A wedge in an iron housing raises the wafer of our mask aligner. A screw pushes it one way and a spring returns it. This part closes the spring's end of the bore and gives the spring its seat.

Take the housing's flat end face as zero. The bore has M16 x 1 thread for the first 9.5 mm. The spring is Ø8 outside. Its other end sits in the wedge, 31 mm inside the face when the wedge is at rest, and there it needs 36 mm of length. The wedge then travels 9.4 mm toward the face, and its end comes to 16.6 mm from it. The spring's force runs from 13 to 19 N.

Outside the face, a space of Ø21 and 14 mm long is free; the slide below and the bearing above limit it. Past its end, an upright of the mask stage stands across the bore's axis, 22 to 33 mm from the face as the slide moves. The bore is greased, and dust must stay out. Service staff should be able to open it with a screwdriver. 30 a year.

The spring needs 36 mm but finds only 31 inside the housing. So its seat has to lie 5 mm outside the end face, within the plug's head. That gives a hollow plug: a Ø9 pocket, 13 mm deep, that starts at the threaded end and runs on into the head. It leaves 0.5 mm round the spring, which keeps it straight and lets it move.

The thread part reaches 8 mm into the housing. The wedge never comes nearer than 16.6 mm, so they can't meet. Next to the head, a Ø14.5 relief lets the shoulder close flat on the housing, which keeps grease in and dust out.

The head is Ø19 and 12 mm long, inside the free space. Its end stays solid, 7 mm thick over the pocket. A slot in that end would be out of reach in the machine: the upright stands only 10 to 21 mm behind the head, as the slide moves, and even a stubby screwdriver is longer. A spanner's jaws are too wide for the Ø21 space. So the screwdriver works from the side, as a lever. Six Ø4 holes round the head, 5 mm deep, take a shank of 3.5 mm. They are centred 8.5 mm from the face and leave 1.5 mm to the pocket, so the grease stays in.

With the mask run forward over the wafer, the shank comes in from the rear. The bearing's frame reaches only 4 mm past the face, so the shank can slant up beside it. Pressed down from there, it unscrews the plug 60° at a time, from hole to hole. To take the plug out, the slide is first run away from the upright: of the 33 mm then behind the face the plug needs 20, and it comes out sideways. The spring still reaches 31 mm into the housing, but it is slim enough to bend and follow.

19 N is nothing for such a part, so 303 stainless is chosen because it turns easily and doesn't rust. It is turned from bar and cross-drilled.

CAD program (build123d, mm):

```python
"""Spring plug."""

from build123d import *

PITCH = {2: 0.4, 3: 0.5, 4: 0.7, 5: 0.8, 6: 1, 8: 1.25, 10: 1.5, 12: 1.75}
HOUSING_FLAT = 44
WEDGE_SPRING = (-49, -13)
BUSH_THREAD = 16
ADD, CUT = Mode.ADD, Mode.SUBTRACT
ORIGIN = [Location()]
FROM_BASE = (Align.CENTER, Align.CENTER, Align.MIN)


def boss(places, d, z0, z1, mode=ADD):
    with Locations(*[place * Pos(0, 0, z0) for place in places]):
        Cylinder(d / 2, z1 - z0, align=FROM_BASE, mode=mode)


def bore(d, z0, z1):
    boss(ORIGIN, d, z0, z1, CUT)


def spun(profile, mode=ADD):
    """Revolves an outline of (radius, z) about z."""
    with BuildSketch(Plane.XZ, mode=Mode.PRIVATE) as outline:
        Polygon(*profile, align=None)
    revolve(outline.sketch, Axis.Z, mode=mode)


def turned(start, *steps, edge=0.3):
    """A stepped shaft along z: each step is a diameter and the z where it ends. Outer corners are chamfered."""
    radii, profile, z = [0, *[d / 2 for d, _ in steps], 0], [(0, start)], start
    for before, radius, after, (_, end) in zip(radii, radii[1:], radii[2:], steps):
        profile += [(radius - edge, z), (radius, z + edge)] if radius - before > 1.5 * edge > 0 else [(radius, z)]
        profile += [(radius, end - edge), (radius - edge, end)] if radius - after > 1.5 * edge > 0 else [(radius, end)]
        z = end
    spun([*profile, (0, z)])


def stud(d, shoulder, pitch=None):
    """Steps of a thread that runs up to a shoulder and ends in a relief."""
    pitch = pitch or PITCH[d]
    return (d, shoulder - 2 * pitch), (round(d - 1.5 * pitch, 1), shoulder)


with BuildPart() as part:
    turned(-8, *stud(BUSH_THREAD, 0, 1), (19, 12))
    bore(9, -8, -WEDGE_SPRING[0] - HOUSING_FLAT)
    boss([Rot(0, 0, 60 * k) * Pos(4.5, 0, 8.5) * Rot(0, 90, 0) for k in range(6)], 4, 0, 6, CUT)  # a screwdriver's shank turns the plug from the side

result = part.part
```
